A welder in gloves turns this part to move a torch slide, and it also keeps the slide's spindle in place lengthwise with about 0.1 mm of play. Zero is the face of a 17 mm thrust washer: from there the spindle is 5.94 mm thick for 17 mm, then threaded M5 up to 35.5 mm. At full travel a second slide comes alongside, its flat face parallel to the spindle and 9 mm from the axis, covering the first 2 mm on the height slide and the first 14 mm on the cross slide, where the saddle that joins the two slides also stands 8.5 mm from the axis over the first 2.4 mm; the torque is small, spatter and dust are usual, and each carriage takes two, so 800 a year.

Gloves want a large head and the neighbouring slide allows only a thin start, so the knob is a stem with a head. The stem is 17 mm in diameter, 0.5 mm clear of the other slide, and 24 mm long, which on the height slide leaves gloved fingers 22 mm between the head and the other slide's edge. On the cross slide only 10 mm are left at full travel, too little for a gloved finger behind the head; there the knob is turned by its rim, with the fingers from the cup's end. The stem as drawn does not clear the saddle: its radius is 8.5 mm too, so at the cross slide's full travel it rubs. Its first 3 mm must be turned down to 16 mm, which leaves 0.5 mm, and the thrust washer, which rubs likewise, must be 16 mm too. The head is 41 mm across with ten shallow flutes for grip.

Play is set by the thread. The bore fits the plain spindle for 19 mm, then 11 mm is tapped M5, so the knob is screwed down until 0.1 mm is left. A dome nut then locks it, with an M3 set screw through the stem as a second lock. The nut sits in a cup 13 mm deep, where it cannot catch a glove and a socket still reaches it.

The knob is turned from 6061-T6 from both ends, then the flutes are milled. Anodising protects it.

CAD program (OpenSCAD, mm):

```openscad
// Slide knob. Tapped M5 between its bore and its cup.

$fn = 96;

LEAD_IN = 0.5;
JOURNAL_D = 6;
KNOB_D = 41;
KNOB_L = 43;
KNOB_HEAD = 19;
KNOB_STEM = 17;
KNOB_EDGE = 3;
CUP_D = 32;
CUP_FLOOR_D = 20;
CUP_DEPTH = 13;
FLUTES = 10;
FLUTE_R = 4;
FLUTE_DEPTH = 1.5;
KNOB_SCREW = 12;
KNOB_BORE = 19;
BORE_EDGE = 0.3;
TAP_D = 5;
SCREW_D = 3;
eps = 0.1;

neck = KNOB_L - KNOB_HEAD;
cup_floor = KNOB_L - CUP_DEPTH;

module body() {
    rotate_extrude()
        polygon([
            [JOURNAL_D / 2, BORE_EDGE],
            [JOURNAL_D / 2 + BORE_EDGE, 0],
            [KNOB_STEM / 2 - LEAD_IN, 0],
            [KNOB_STEM / 2, LEAD_IN],
            [KNOB_STEM / 2, neck],
            [KNOB_D / 2 - KNOB_EDGE, neck],
            [KNOB_D / 2, neck + KNOB_EDGE],
            [KNOB_D / 2, KNOB_L - KNOB_EDGE],
            [KNOB_D / 2 - KNOB_EDGE, KNOB_L],
            [CUP_D / 2, KNOB_L],
            [CUP_FLOOR_D / 2, cup_floor],
            [TAP_D / 2, cup_floor],
            [TAP_D / 2, KNOB_BORE],
            [JOURNAL_D / 2, KNOB_BORE]
        ]);
}

module flutes() {
    for (i = [0 : FLUTES - 1])
        rotate([0, 0, i * 360 / FLUTES])
            translate([KNOB_D / 2 + FLUTE_R - FLUTE_DEPTH, 0, -eps])
                cylinder(r = FLUTE_R, h = KNOB_L + 2 * eps);
}

difference() {
    body();
    flutes();
    // set screw
    translate([0, 0, KNOB_SCREW])
        rotate([0, 90, 0])
            cylinder(d = SCREW_D, h = KNOB_STEM / 2 + eps);
}
```
